A small depth camera in a robot's tail watches the ground and the charging dock. It needs a bracket, 20 a year.

The bracket hangs from two M6 threads that face down, 68 mm apart. Take the point midway between them, in the plane of their faces, as datum. The steel bar that holds them is 25 wide; its underside is 1.5 above the datum and its rear face 12.5 behind it.

The camera is 44 × 44 × 20 and weighs 70 g. The middle of its back belongs 17.8 behind the datum, at the same height, looking rearward and 20° down. It has two M3 threads in its back, 28 apart and 12 below the middle, and its lead comes out between them. The screws must be reachable with the bar in place. A cross tube lies in front of the bar: its rear face is 67 mm ahead of the datum, and it reaches from 15 below the datum to 25 above.

The dock's arm passes underneath: keep everything within 30 mm below the datum. Expect splashes and jolts.

The load is 70 g, so the shape follows from the camera's angle and from the screwdriver. I print it in PA12: the tilt is built in, and twenty a year need no tool.

It is two plates, both 4 mm thick. The foot, 86 × 29 mm, lies under the bar on the two M6 threads. The camera's plate, 40 × 40, leans 20° and crosses the foot's rear edge at mid-height, so the camera hangs half above and half below the foot.

The camera's screws go in from the front, and the driver has to come down at 20° through the place where the foot would be. A notch 38 mm wide in the foot lets it through and leaves a strip of 8.5 mm along its rear edge, where the camera's plate joins it. From the screw heads to the cross tube there are 80 mm, so the driver is a 2 mm hex key. A 10 mm hole between the screws passes the lead. The bracket's lowest edge is 19 mm below the datum. The camera's hangs lower, at 22 · cos 20° + 20 · sin 20° = 27.5 mm, and clears the dock's arm by 2.5 mm.

The part in CadQuery (millimetres):

```python
"""Camera bracket. A foot under the tail bar, and a leaning plate for the camera.

Drawn where it sits in the robot: the brief's datum is at (0, 380.2, 225), +Y points rearward and +Z up.
"""

import math
import cadquery as cq

TAIL_CREST_Y, TAIL_ACROSS = 433, 3000
TUBE = 25
RAIL_H = 40
RAIL_Z = 230
RAIL_TOP = RAIL_Z + RAIL_H / 2
RIVET_NUT_HEAD = 1.5
DECK_Z = RAIL_TOP + RIVET_NUT_HEAD
TAIL_MOUNT_X, TAIL_MOUNT_REACH = 218, 45
LOW_CAMERA, LOW_CAMERA_AT, LOW_CAMERA_TILT, LOW_CAMERA_PITCH = (44, 44, 20), (398, 225), 20, 28  # it stands on the middle of its back
LOW_CAMERA_SCREW_DROP, BRACKET_T, BRACKET_PITCH = 12, 4, 68
CLEAR = {3: 3.4, 4: 4.5, 5: 5.5, 6: 6.6}
SIDES = (1, -1)

TAIL_ANGLE = math.asin(TAIL_MOUNT_X / TAIL_ACROSS)
TAIL_BOSS_Y = TAIL_CREST_Y - TAIL_ACROSS + (TAIL_ACROSS - TAIL_MOUNT_REACH) * math.cos(TAIL_ANGLE)
TILT = math.radians(LOW_CAMERA_TILT)
LOW_CAMERA_PLACE = cq.Plane((0, *LOW_CAMERA_AT), (-1, 0, 0), (0, math.cos(TILT), -math.sin(TILT)))
LOW_CAMERA_SCREWS = [(s * LOW_CAMERA_PITCH / 2, -LOW_CAMERA_SCREW_DROP) for s in SIDES]
BRACKET_SCREWS = [(s * BRACKET_PITCH / 2, 0) for s in SIDES]
BRACKET_TOP = DECK_Z - TUBE - RIVET_NUT_HEAD

driver_gap = (  # for the driver
    cq.Workplane("XY", origin=(0, TAIL_BOSS_Y - 8, BRACKET_TOP))
    .rect(LOW_CAMERA_PITCH + 10, 32)
    .extrude(-BRACKET_T)
    .edges("|Z")
    .fillet(4)
)
foot = (
    cq.Workplane("XY", origin=(0, TAIL_BOSS_Y + 2, BRACKET_TOP))
    .rect(BRACKET_PITCH + 18, TUBE + 4)
    .extrude(-BRACKET_T)
    .edges("|Z")
    .fillet(4)
    .copyWorkplane(cq.Workplane("XY", origin=(0, TAIL_BOSS_Y, BRACKET_TOP)))
    .pushPoints(BRACKET_SCREWS)
    .hole(CLEAR[6])
    .cut(driver_gap)
)

plate = (
    cq.Workplane(LOW_CAMERA_PLACE)
    .rect(LOW_CAMERA[0] - 4, LOW_CAMERA[1] - 4)
    .extrude(-BRACKET_T)
    .edges(cq.selectors.ParallelDirSelector(LOW_CAMERA_PLACE.zDir))
    .fillet(4)
    .copyWorkplane(cq.Workplane(LOW_CAMERA_PLACE))
    .pushPoints(LOW_CAMERA_SCREWS)
    .hole(CLEAR[3])
    .copyWorkplane(cq.Workplane(LOW_CAMERA_PLACE))
    .pushPoints([(0, -LOW_CAMERA_SCREW_DROP)])  # for the camera's lead
    .hole(10)
)

result = foot.union(plate)
```
